- Three-sided bay window, two storeys high, on the front of a toy villa.
- Datum: bay centreline at the front wall's outer face, on top of the base. Sizes in mm.
- Base, 2 thick, flat on the table: three slots, 7.7 x 1.9. One is parallel to the wall, 18.0 out. Two are centred 16.5 to each side and 8.5 out, at 60° to the wall and spreading towards it.
- Cap: a level plate, 2 thick, underside 73 up, with the same three slots. Its top face must stay clear.
- Front wall, 2 thick: two slots, 13.7 high x 3.9 wide, centred 22.2 to each side and 36.5 up. The bay is pushed straight in.
- Load: the child's press when fitting the cap.
- Ships flat, no glue, as few pieces as possible, indoor use. 100,000 a year.

The slots set three facets 60° apart. All three fold from one blank of 2 mm foam board, die-cut and scored, which saves two pieces and two corner joints. The flat of each facet is 18.5 mm wide and the folds have a 2 mm inside radius, so the side facets just reach the wall.

Each facet has an 8 mm tab at the foot and another at the top. They are 2 mm long, so they end flush under the base and on top of the cap.

The outer edges have one tab each, 14 mm wide and 4.5 mm long. These enter the wall at a slant, and the 3.9 mm slots leave room for that; they grip the tab only by its height.

Every facet has two four-pane windows. The panes are 4.5 x 7.5 mm with 3 mm bars, and 3.25 mm of board is left beside them at the folds.

The model, in CadQuery:

```python
"""Bay wall."""

from math import ceil, cos, radians, tan
import cadquery as cq


def cosd(angle):
    return cos(radians(angle))


def tand(angle):
    return tan(radians(angle))


T = 2
SLIT, HINGE, HINGE_PITCH = 0.1, 4, 20  # along the score a knife goes right through, between short hinges
FOLD_R = 2  # a score opens to a V; the machines fold no tighter than this inside radius
CORNER = FOLD_R + T
SMALL_TAB = 8
FLUSH = T
PROUD = T + 2.5
LEAD_R, FLUSH_R, EDGE_R = 1.5, 0.5, 1  # corners of tabs; of flush tabs; of panes and plates
BAY_H = 73
FACET = 18.5
FACET_TURN = 60
APOTHEM = FACET / 2 / tand(FACET_TURN / 2) + FOLD_R
BAY_CENTRE = FOLD_R * cosd(FACET_TURN)
BAY_PANE, BAY_PANE_PITCH, BAY_WINDOWS = (4.5, 7.5), (7.5, 10.5), (19, BAY_H - 19)
BAY_TAB_Z, BAY_TAB = BAY_H / 2, 14
RIGHT = -90
UP = 0
DOWN = 180


def tab(x, z, way, length, width):
    """Tab rooted at the place; its lead-in corners lie beyond the slot if it stands out."""
    return (
        cq.Workplane("XZ")
        .box(width, length, T, centered=(True, False, True))
        .edges("|Y and >Z")
        .fillet(min(LEAD_R, max(FLUSH_R, length - T)))
        .rotate((0, 0, 0), (0, -1, 0), way)
        .translate((x, 0, z))
    )


def window(z, pane, pitch):
    return (
        cq.Workplane("XZ", origin=(0, 0, z))
        .rarray(*pitch, 2, 2)
        .rect(*pane)
        .extrude(T, both=True)
        .edges("|Y")
        .fillet(EDGE_R)
    )


def fold(angle, length):
    """A slit fold about the z axis, starting on the x axis."""
    count = ceil(length / HINGE_PITCH)
    step = (length - HINGE) / count
    bend = (
        cq.Workplane("XZ")
        .moveTo(FOLD_R, 0)
        .rect(T, length, centered=False)
        .revolve(angle, (0, 0, 0), (0, 1, 0))
    )
    for k in range(count):
        slit = (
            cq.Workplane("XY")
            .box(CORNER + T, SLIT, step - HINGE, centered=(False, True, False))
            .translate((0, 0, k * step + HINGE))
            .rotate((0, 0, 0), (0, 0, 1), angle / 2)
        )
        bend = bend.cut(slit)
    return bend


def facet_place(body, side):
    """Put a body at the middle of the bay's left (-1), front (0) or right (1) facet, in plan."""
    return (
        body.translate((0, -APOTHEM - T / 2, 0))
        .rotate((0, 0, 0), (0, 0, 1), side * FACET_TURN)
        .translate((0, BAY_CENTRE, 0))
    )


wall = cq.Workplane("XY")
for side in (-1, 0, 1):
    facet = cq.Workplane("XZ").box(FACET, BAY_H, T, centered=(True, False, True))
    for z in BAY_WINDOWS:
        facet = facet.cut(window(z, BAY_PANE, BAY_PANE_PITCH))
    facet = facet.union(tab(0, 0, DOWN, FLUSH, SMALL_TAB))
    facet = facet.union(tab(0, BAY_H, UP, FLUSH, SMALL_TAB))
    if side:
        facet = facet.union(tab(side * FACET / 2, BAY_TAB_Z, side * RIGHT, PROUD, BAY_TAB))
    wall = facet_place(facet, side) if side == -1 else wall.union(facet_place(facet, side))

for side in (-1, 0):
    bend = (
        fold(FACET_TURN, BAY_H)
        .rotate((0, 0, 0), (0, 0, 1), -90)
        .translate((FACET / 2, FOLD_R + T / 2, 0))
    )
    wall = wall.union(facet_place(bend, side))

result = wall
```
